- Four of these carry a drone's stabilised camera, 65 g in all, and keep the rotors' shake out of the picture.
- The camera hangs from a plate that lies above the nose's floor; the dampers stand between the two.
- Plate and floor are each 1.2 mm thick, with 5.6 mm holes in line. The gap between their faces is 4.1 mm.
- The rotors shake the floor at 105 to 130 Hz; no more than a quarter may reach the plate.
- They must go in without tools or glue and stay in during a hard landing.
- Air from 0 to 40 °C, outdoors.
- 80,000 a year.

To pass less than a quarter at 105 Hz, the camera's own frequency must lie below 47 Hz. With 65 g on four dampers that means under 1.4 N/mm each. A solid plug would be far too stiff, so the damper is a hollow bulb, 7.8 mm across with a 0.55 mm wall. In silicone of 30 Shore A I expect 1.2 N/mm. That gives about 43 Hz and lets a fifth through, to be tested. The camera's weight squeezes the bulbs by only 0.13 mm.

Silicone keeps its softness in the cold. At each end a 5.6 mm neck fills the hole, and a head 7 mm across and 0.6 mm thick holds behind it. The ends are open with a 4.5 mm bore, so a head folds inward when it is pulled through. The same bore lets the mould's core out, because the soft bulb stretches over it.

The model, in CadQuery:

```python
"""Damper."""

import cadquery as cq

FRAME_WALL = 1.2
NOSE_FLOOR_Z = 48.3
DAMPER_PLATE_Z = 53.6
DAMPER_NECK = 5.6
DAMPER_GAP = DAMPER_PLATE_Z - NOSE_FLOOR_Z - FRAME_WALL
DAMPER_BULB, DAMPER_WALL, DAMPER_HEAD = 7.8, 0.55, (7, 0.6)  # 30 Shore A gives 1.2 N/mm: the gimbal hangs at about 40 Hz, and the rotors hover at 105 to 130


def make_damper():
    """A thin-walled hollow bulb with a neck and a head at each end, pulled through the holes."""
    h, neck, bore = DAMPER_GAP / 2, DAMPER_NECK / 2, DAMPER_NECK / 2 - DAMPER_WALL
    head, top = DAMPER_HEAD[0] / 2, h + FRAME_WALL + DAMPER_HEAD[1]
    return (
        cq.Workplane("XZ")
        .moveTo(neck + 0.3, h)
        .lineTo(neck, h)
        .lineTo(neck, h + FRAME_WALL)
        .lineTo(head, h + FRAME_WALL)
        .lineTo(head, top)
        .lineTo(bore, top)
        .lineTo(bore, h - 0.25)
        .threePointArc((DAMPER_BULB / 2 - DAMPER_WALL, 0), (bore, 0.25 - h))
        .lineTo(bore, -top)
        .lineTo(head, -top)
        .lineTo(head, -h - FRAME_WALL)
        .lineTo(neck, -h - FRAME_WALL)
        .lineTo(neck, -h)
        .lineTo(neck + 0.3, -h)
        .threePointArc((DAMPER_BULB / 2, 0), (neck + 0.3, h))
        .close()
        .revolve(360, (0, 0, 0), (0, 1, 0))
    )


result = make_damper()
```
